This part holds a downward camera over a hole in a robot's floor, with a ring light in a room closed from below by a window. Datum: the camera's axis and the base plate's top.

- Base plate: 8 mm steel with a 70 mm view hole. Screws may come up through it.
- Camera: 42 mm square, its face at 75 mm. The 22 mm lens reaches 20 mm below that. Four M3 threads, 8 mm deep, on a 32 mm square.
- Light board: 74 mm across, 1.6 mm thick, 24 mm eye, 3.2 mm holes on the same square. Its socket, 12.4 × 6 mm, stands on the back at x 10, y 27, and is plugged from above.
- Window: acrylic disc, 79.5 × 3 mm, bonded in from below, flush with the base plate's top.
- Ribs: at y ±46.
- A belt runs past at 49 to 65 mm high, its strands' inner faces at x −27 and +37.

Floor dust must stay off the lens, and stray reflections out of the picture.

The belt splits the part in two. Below it there is room for a wide box; between its strands only a neck fits. The box is 84 mm square and 47 mm high, 2 mm under the belt and 4 mm from each rib. The neck is 42 mm square, like the camera, and rises to 75 mm.

Both are milled from one block of 6061, so the camera's seat stays parallel to the base. From below I bore a 76 mm room to 43 mm high, which leaves a 4 mm roof for the light board. An 80 mm recess, 3.5 mm deep, takes the window with 0.5 mm for the adhesive, both across it and on the 2 mm ledge behind it. A recess of 3 mm leaves nothing for adhesive on the ledge or for sheet a little over 3 mm, so the box would stand on the acrylic instead of the base plate, and its screws could crack the window. The window is bonded flush with the box's underside. A 24 mm bore passes the lens.

Four 3.4 mm holes run through roof and neck, so one set of long M3 screws clamps light, bracket and camera. A 20 × 8 mm slot lets the light's plug through. Four M5 blind threads in the box's corners take screws from under the floor. Black anodising cuts reflections from the walls, but not from the window, which mirrors the light's LEDs into the lens from up to 21 mm off the axis, well inside the 70 mm view hole. Crossed polarising films keep them out of the picture, and the bracket has room for both. I ask the light board's designer for a linear polarising film over the LEDs, 74 mm across with a 24 mm eye and 6 mm holes for the screws' heads, and the camera's designer for a 22 mm disc of it on the lens, turned by 90°. The LEDs' light meets the window at up to 22°, where the acrylic reflects 22% of the amplitude of light polarised one way and 18% of the other. Crossed films pass at most the square of half the difference, 0.04% of the light at each of the window's two faces, where a face alone mirrors 4%. They also pass at most a quarter of the light that the floor scatters back, so brighter LEDs or a longer exposure must make up a factor of four or more.

CAD program (CadQuery, mm):

```python
"""Camera bracket. A closed room for the floor camera's lens and light, with the window as its floor. The camera stands on its neck, between the belt's strands."""

import math
import cadquery as cq

CLEAR = {3: 3.4, 4: 4.5, 5: 5.5, 6: 6.6, 8: 9, 10: 11}  # ISO 273 clearance holes
PITCH = {3: 0.5, 4: 0.7, 5: 0.8, 6: 1, 8: 1.25, 10: 1.5}
LEAD_IN = 0.5
GLASS_T = 3
CAMERA_BOX, CAMERA_ROOM, CAMERA_NECK_H, CAMERA_BOX_SCREWS, CAMERA_BOX_THREAD = (84, 47), (76, 43), 75, (68, 68), (5, 10)  # box and room: across, high
FLOOR_GLASS_D, FLOOR_GLASS_PLAY, LIGHT_SOCKET_SLOT = 79.5, 0.5, (20, 8)
FLOOR_GLASS_BED = 0.5  # adhesive between window and ledge; it also takes up thick sheet
CAMERA_W = 42
CAMERA_SCREWS = (32, 32)
LENS_D = 22
LIGHT_SOCKET = (-10, 27)


def turned(*points):
    """Revolves a half section of (radius, z) about z."""
    return cq.Workplane("XZ").polyline(points).close().revolve(360, (0, 0, 0), (0, 1, 0))


def block(width, length, height, radius=1):
    return (
        cq.Workplane("XY")
        .box(width, length, height, centered=(True, True, False))
        .edges("|Z")
        .fillet(radius)
    )


def bored(d, z, depth):
    """A bore with a lead-in, from the face at z to that depth below it (negative: above)."""
    c = math.copysign(LEAD_IN, depth)
    return turned((0, z), (d / 2 + LEAD_IN, z), (d / 2, z - c), (d / 2, z - depth), (0, z - depth))


def blind_thread(m, depth):
    """Tapped to depth from the face at z = 0 upwards, and drilled three pitches further."""
    core, end = round(m - PITCH[m] + 0.01, 1) / 2, depth + 3 * PITCH[m]
    return turned((0, 0), (m / 2, 0), (m / 2, depth), (core, depth), (core, end), (0, end + 0.6 * core))


FLOOR_LIGHT_SOCKET = (-LIGHT_SOCKET[0], LIGHT_SOCKET[1])

thread = blind_thread(*CAMERA_BOX_THREAD).val()
threads = (
    cq.Workplane("XY")
    .rarray(*CAMERA_BOX_SCREWS, 2, 2)
    .eachpoint(lambda loc: thread.moved(loc))
)

result = (
    block(CAMERA_BOX[0], CAMERA_BOX[0], CAMERA_BOX[1], radius=4)
    .union(block(CAMERA_W, CAMERA_W, CAMERA_NECK_H, radius=4))
    .cut(bored(FLOOR_GLASS_D + FLOOR_GLASS_PLAY, 0, -GLASS_T - FLOOR_GLASS_BED))
    .cut(cq.Workplane("XY").circle(CAMERA_ROOM[0] / 2).extrude(CAMERA_ROOM[1]))
    .cut(bored(LENS_D + 2, CAMERA_NECK_H, CAMERA_NECK_H))
    .cut(cq.Workplane("XY").center(*FLOOR_LIGHT_SOCKET).slot2D(*LIGHT_SOCKET_SLOT).extrude(CAMERA_BOX[1]))
    .cut(cq.Workplane("XY").rarray(*CAMERA_SCREWS, 2, 2).circle(CLEAR[3] / 2).extrude(CAMERA_NECK_H))
    .cut(threads)
)
```
